In a surveying instrument, a fine screw pushes each clamp arm one way and a sprung plunger pushes it back, so that the aim has no slack. Each instrument has two; 4,000 are needed a year.

Distances are from the floor of the plunger's housing:

- the housing's bore is 7.1 mm across and ends at 19 mm;
- the brass arm's face is at 26 mm in mid-travel, and moves up to 2.2 mm each way while it swings by 2.4°;
- the spring stands on the floor: 5.3 mm outside, 22.5 mm long in mid-travel, 18 mm when solid, pressing with 38 to 55 N;
- damp, dust and frost must not make it stick.

The spring is nearly as long as the whole unit. Behind a solid plunger 16 mm long it would have only 10 mm, less than its solid length. The plunger is therefore a cup: a pocket 5.5 mm across and 12.5 mm deep swallows most of the spring and keeps it straight.

At 7 mm outside it has 0.1 mm of play in the bore. In mid-travel 9 mm of its length is guided, and still 6.8 mm when it is fully out.

The nose is a blunt cone with a 1 mm flat. It touches the arm close to the centre line as that swings. In mid-travel the flat lies full on the arm, and 47 N on it is 60 MPa, which brass bears. At the ends of the swing, with 55 N where the plunger is pushed in and 38 N where it is out, the arm leans by 2.4° and only the flat's edge bears. That presses a small dent into the brass, at most 0.04 mm deep before the whole flat bears; it doesn't shift the aim, which the screw sets. The nose is 3.5 mm thick on the axis.

Stainless 303 resists rust in the bore and turns well from bar: outside and cone first, then the pocket from the other end.

The model, in CadQuery:

```python
"""Plunger. z runs toward the arm from the housing's outer end, which lies 3 mm behind the floor of its bore."""

import cadquery as cq

PLUG_L = 22
PLUNGER_OUT = 7
PLUNGER_L = 16
PLUNGER_DEEP = 12.5
PLUNGER_BORE = 5.5
PLUNGER_D = 7

PLUNGER_TIP = PLUG_L + PLUNGER_OUT
PLUNGER_SEAT = PLUNGER_TIP - PLUNGER_L + PLUNGER_DEEP

low = PLUNGER_TIP - PLUNGER_L
plunger = (
    cq.Workplane("XZ")
    .moveTo(PLUNGER_BORE / 2, low)
    .lineTo(PLUNGER_D / 2 - 0.3, low)
    .lineTo(PLUNGER_D / 2, low + 0.3)
    .lineTo(PLUNGER_D / 2, PLUNGER_TIP - 2)
    .lineTo(0.5, PLUNGER_TIP)
    .lineTo(0, PLUNGER_TIP)
    .lineTo(0, PLUNGER_SEAT)
    .lineTo(PLUNGER_BORE / 2, PLUNGER_SEAT)
    .close()
    .revolve(360, (0, 0, 0), (0, 1, 0))
)

result = plunger
```
